Twelve flat secondary windings, or discs, sit side by side along each transformer coil and must be pressed together endwise with about 3 kN on each flat. We need the blocks that do this at the end of the row: two for each of four gaps, 1,200 a year.

Take the last disc's outer face as datum. A fixed pressure block stands 31 mm from it. That block is only 50 mm wide, centred on the coil's flat, which is 216 mm wide. The disc shows 45 mm of winding above the sticks that it rests on. From those sticks to the sheet between this coil and the next is 63.3 mm. The blocks also fill that height and help to carry the coil above; allow 640 N.

Three discs, one on each coil, together make a 630 V supply for one cell of the drive. Each phase has four such cells in series, so a disc can stand at about 2.5 kV to the earthed frame. Only the rear is open for tools. The pressure is slackened for drying and then set again.

The gap must be filled and then tightened from one side, which suits two like wedges laid head to tail. Each tapers at 5° from 25 to 6 mm over its 216 mm length, so together they always make a parallel packer, 31 mm thick when level. Driving one in by 10 mm adds 0.87 mm. The slope is tan 5° = 0.087, so a friction coefficient above 0.09 holds them, and they can be knocked back for drying.

Both are sawn from GPO-3, which insulates the discs from the frame. At 63.3 mm high they reach from the sticks to the sheet and carry the coil above.

The length covers the whole flat, so the disc sees only 3,000 / (216 x 45) = 0.3 MPa. The pressure block backs just the middle 50 mm, and the wedges bend over it. At the middle each is 15.5 mm thick, and the stress is 1,500 x (54 - 12.5) / (2 x 63.3 x 15.5² / 6) = 12 MPa.

The part in FreeCAD (millimetres):

```python
"""Saddle block. A folding pair carries one coil on the next at the far end, and is driven in from the rear between pressure block and last disc to clamp the discs."""

from math import radians, tan

import FreeCAD as App
import Part
from FreeCAD import Vector

LIMB_PITCH = 493
COIL_X = 323
PACKER_SLOPE = 5
CENTRE_Z = 32
DISC_BORE_R = 150.4
COIL_TOP = CENTRE_Z + DISC_BORE_R  # over the square sticks
DISC_W, DISC_GAP, GROUP_GAP, FIRST_DISC_X = 36, 10, 25, -280
DISC_GAPS = (DISC_GAP, DISC_GAP, DISC_GAP, GROUP_GAP) * 3
DISC_FACE = [FIRST_DISC_X + (k + 1) * DISC_W + sum(DISC_GAPS[:k]) for k in range(len(DISC_GAPS))]
PHASE_T = 2
BLOCK_Y = 108
SADDLE_T = COIL_X - DISC_FACE[-1]
BLOCK_H = (LIMB_PITCH - PHASE_T) / 2 - COIL_TOP + 0.2
wide = 2 * BLOCK_Y
thick = SADDLE_T / 2
high = BLOCK_H

rise = wide / 2 * tan(radians(PACKER_SLOPE))
profile = Part.makePolygon([
    Vector(0, -wide / 2, -high / 2),
    Vector(thick - rise, -wide / 2, -high / 2),
    Vector(thick + rise, wide / 2, -high / 2),
    Vector(0, wide / 2, -high / 2),
    Vector(0, -wide / 2, -high / 2),
])

result = Part.Face(profile).extrude(Vector(0, 0, high))
Part.show(result)
```
